- Hides the welded joint between an exercise machine's rail and its handlebar, close to the user's hands and face.
- Datum: the handlebar's axis, on the rail's centre line; x runs forward along the rail and z up.
- Rail: 50 mm wide, 30 mm high, 4 mm corners, coming from behind and ending at x = 0.
- Handlebar: 25 mm tube, crossing at x = 0, z = 0.
- A bracket 59 mm wide stands at x = 5 to 22, up to z = 16.
- A moving carriage comes to x = -140 behind; a counter stands from x = 54 in front.
- The rail's top has a 3.2 mm hole at x = -22, with a 10 mm driver hole in the wall below.
- The cover goes on after the handlebar is welded.
- It carries no load but knocks, and must show no fastener.
- 30,000 a year.

The handlebar is already in place, so the cover drops on from above. Its sides have notches, open at the bottom, that pass the 25 mm tube with 0.5 mm to spare. A third notch fits round the rail.

ABS is moulded in a simple two-part mould that opens along the rim. The wall is 2.2 mm all over and the sides lean by about 2 degrees, so it releases cleanly.

The body is 68 mm wide, which clears the 59 mm bracket. Its top is at z = 28, leaving 13 mm above the rail. It runs from about x = -132 to 50, between the carriage and the counter. Sloped ends and rounded edges suit a part near hands.

One tapping screw holds it, driven up through the rail, so none shows. It bites into a boss that stands on the rail's top. The boss is slim and cored for a 2.9 mm screw, to limit sink marks outside.

CAD program (FreeCAD, mm):

```python
"""Head cover."""

from math import radians, sin, tan

import FreeCAD as App
import Part
from FreeCAD import Vector

RAIL_W = 50
RAIL_H = 30
RAIL_R = 4
HEAD_SCREW_X = 932
SMALL_PILOT = 2.3
TUBE_D = 25
BAR_X = 954
HEAD_HALF, HEAD_WALL, HEAD_TOP, HEAD_RIM = 34, 2.2, 28, -16
HEAD_REAR, HEAD_FRONT, HEAD_NOSE = (852, 47), (968, 42), 1004  # where the top falls away, and how steeply


def rounded_polygon(corners):
    """A face through corners (x, y, radius)."""
    points = [Vector(x, y, 0) for x, y, radius in corners]
    starts, ends, arcs = [], [], []
    for i, (x, y, radius) in enumerate(corners):
        corner = points[i]
        back = (points[i - 1] - corner).normalize()
        ahead = (points[(i + 1) % len(points)] - corner).normalize()
        half_angle = back.getAngle(ahead) / 2
        starts.append(corner + back * (radius / tan(half_angle)))
        ends.append(corner + ahead * (radius / tan(half_angle)))
        middle = corner + (back + ahead).normalize() * (radius / sin(half_angle) - radius)
        arcs.append(Part.Arc(starts[i], middle, ends[i]).toShape() if radius else None)
    edges = []
    for i, arc in enumerate(arcs):
        edges.append(Part.LineSegment(ends[i - 1], starts[i]).toShape())
        if arc:
            edges.append(arc)
    return Part.Face(Part.Wire(edges))


def pilot(d, depth):
    """The cored hole for a tapping screw, from its mouth up z."""
    return Part.makeCone(d / 2 + depth / 200, d / 2 - depth / 200, depth)


def head_body(inset):
    """The head cover's form, or with an inset the room in it; x from the handlebar."""
    low, top = HEAD_RIM - 5, HEAD_TOP - inset
    (rear, rear_fall), (front, front_fall) = HEAD_REAR, HEAD_FRONT
    rear, front = rear - BAR_X + inset * tan(radians(rear_fall / 2)), front - BAR_X - inset * tan(radians(front_fall / 2))
    nose, half = HEAD_NOSE - BAR_X - inset, HEAD_HALF - inset
    side = rounded_polygon([
        (rear - (top - low) / tan(radians(rear_fall)), low, 0),
        (nose + 1, low, 0),
        (nose, top - (nose - front) * tan(radians(front_fall)), 10 - inset),
        (front, top, 14 - inset),
        (rear, top, 26 - inset),
    ])
    side = side.rotated(Vector(0, 0, 0), Vector(1, 0, 0), 90).translated(Vector(0, -2 * half, 0))
    section = Part.Face(Part.makePolygon([
        Vector(-200, -half - 1, low),
        Vector(-200, half + 1, low),
        Vector(-200, half - 1, HEAD_TOP),
        Vector(-200, 1 - half, HEAD_TOP),
        Vector(-200, -half - 1, low),
    ]))
    body = side.extrude(Vector(0, 4 * half, 0)).common(section.extrude(Vector(400, 0, 0)))
    # the outlines of both flanks, without their bottom edges
    rims = [e for e in body.Edges if abs(e.CenterOfMass.y) > 1 and e.CenterOfMass.z > low + 1]
    return body.makeFillet(5 - inset, rims)


def head_openings():
    """All that lies under the head cover's rim, with the notches for the rail and the handlebar."""
    rear = HEAD_REAR[0] - BAR_X
    bar_r = TUBE_D / 2 + 0.5
    outline = Part.makePolygon([Vector(x, -100, z) for x, z in [
        (-bar_r, 0),
        (-TUBE_D / 2 - 2, HEAD_RIM),
        (rear - 20, HEAD_RIM),
        (rear - 33, -4),
        (rear - 100, -4),
        (rear - 100, -100),
        (150, -100),
        (150, HEAD_RIM),
        (TUBE_D / 2 + 2, HEAD_RIM),
        (bar_r, 0),
    ]])
    arch = Part.Arc(Vector(bar_r, -100, 0), Vector(0, -100, bar_r), Vector(-bar_r, -100, 0)).toShape()
    under = Part.Face(Part.Wire(outline.Edges + [arch])).extrude(Vector(0, 200, 0))
    half, top = RAIL_W / 2 + 0.3, RAIL_H / 2 + 0.3
    notch = rounded_polygon([(-half - 2, HEAD_RIM, 0), (half + 2, HEAD_RIM, 0), (half, top, RAIL_R), (-half, top, RAIL_R)])
    # x to y, y to z
    notch = notch.rotated(Vector(0, 0, 0), Vector(1, 1, 1), 120).translated(Vector(rear, 0, 0))
    rail = notch.extrude(Vector(-100, 0, 0))
    return under.fuse(rail)


# screw boss
boss_h = HEAD_TOP - RAIL_H / 2 - 1
boss_at = Vector(HEAD_SCREW_X - BAR_X, 0, RAIL_H / 2)
boss = Part.makeCone(2.9, 3, boss_h, boss_at)

cover = (
    head_body(0)
    .cut(head_body(HEAD_WALL))
    .cut(head_openings())
    .fuse(boss)
    .cut(pilot(SMALL_PILOT, HEAD_TOP - RAIL_H / 2 - HEAD_WALL).translated(boss_at))
)

result = cover.removeSplitter()
Part.show(result)
```
